Carton dust settles on the 10 mm hardened guide shafts of a linear axis and must be kept from its rollers, which run at up to 1 m/s. A wiper sits in a plastic cap at each end of the carriage, on the outer side of each shaft. From the shaft's centre, the pocket reaches from 8.1 to 28.8 mm outward, and from 8.5 mm below to about 7.6 mm above, where the boss of a cap screw stands; outward of the boss, from 18.4 mm on, it runs on upward. It is 6 mm deep along the shaft and closed by a plate. A window 8.3 mm high opens toward the shaft. The wiper should also leave a film of oil, and technicians replace it by hand. Count on 8,000 a year.

Felt wipes and holds oil at the same time, and it gives way when a shaft sits slightly off. It is cut from 6 mm sheet with a steel-rule die, which suits a flat outline, and soaked in oil when it is fitted.

The body fills the pocket up to the boss, about 20 x 16 mm, so it can't shift and holds a good store of oil. Its corners are rounded. An 8 mm wide tongue passes through the window to the shaft.

The tongue's end is hollowed to the shaft's own 5 mm radius, but centred 0.7 mm closer to the rail's middle than the shaft is. The felt is thus pressed by 0.7 mm in the middle and touches over the tongue's whole width, with some wear in hand. The outline is symmetrical through its thickness, so one shape turned over serves both sides.

The model, in CadQuery:

```python
"""Felt wiper.

X runs outward from the rail's middle, Y up from the rail's underside, Z along the shaft from the felt's mid-thickness.
The shaft's centre is at X 19, Y 40.5.
"""

import cadquery as cq

GUIDE_D, GUIDE_Y, GUIDE_Z = 10, 19, 40.5
CAP_W = 99.6
CAP_Z0 = 30
ARCH_Y = 25.1
CAP_SCREW_Z = 53.5
CAP_SCREW_D = 7.5
CAP_WALL = 2
BOSS_WALL = 1.6
FELT_T, TONGUE_W, TONGUE_Y, FELT_PRESS = 6, 8, 22, 0.7

BOSS_D = CAP_SCREW_D + 2 * BOSS_WALL


def felt():
    """Fills one leg of a cap; its tongue presses on the guide shaft."""
    back, bottom, front = CAP_W / 2 - CAP_WALL - 0.1, CAP_Z0 + CAP_WALL + 0.1, ARCH_Y + CAP_WALL + 0.2
    top, low = CAP_SCREW_Z - BOSS_D / 2 - 0.2, GUIDE_Z - TONGUE_W / 2
    body = (
        cq.Workplane("XY", origin=(front, bottom, -FELT_T / 2))
        .box(back - front, top - bottom, FELT_T, centered=False)
        .edges("|Z and <X").fillet(1)
        .edges("|Z and >X").fillet(2)
    )
    tongue = (
        cq.Workplane("XY", origin=(TONGUE_Y, low, -FELT_T / 2))
        .box(front - TONGUE_Y + 1, TONGUE_W, FELT_T, centered=False)
    )
    shaft = (
        cq.Workplane("XY", origin=(GUIDE_Y - FELT_PRESS, GUIDE_Z, 0))
        .circle(GUIDE_D / 2)
        .extrude(FELT_T, both=True)
    )
    return body.union(tongue).cut(shaft)


result = felt()
```
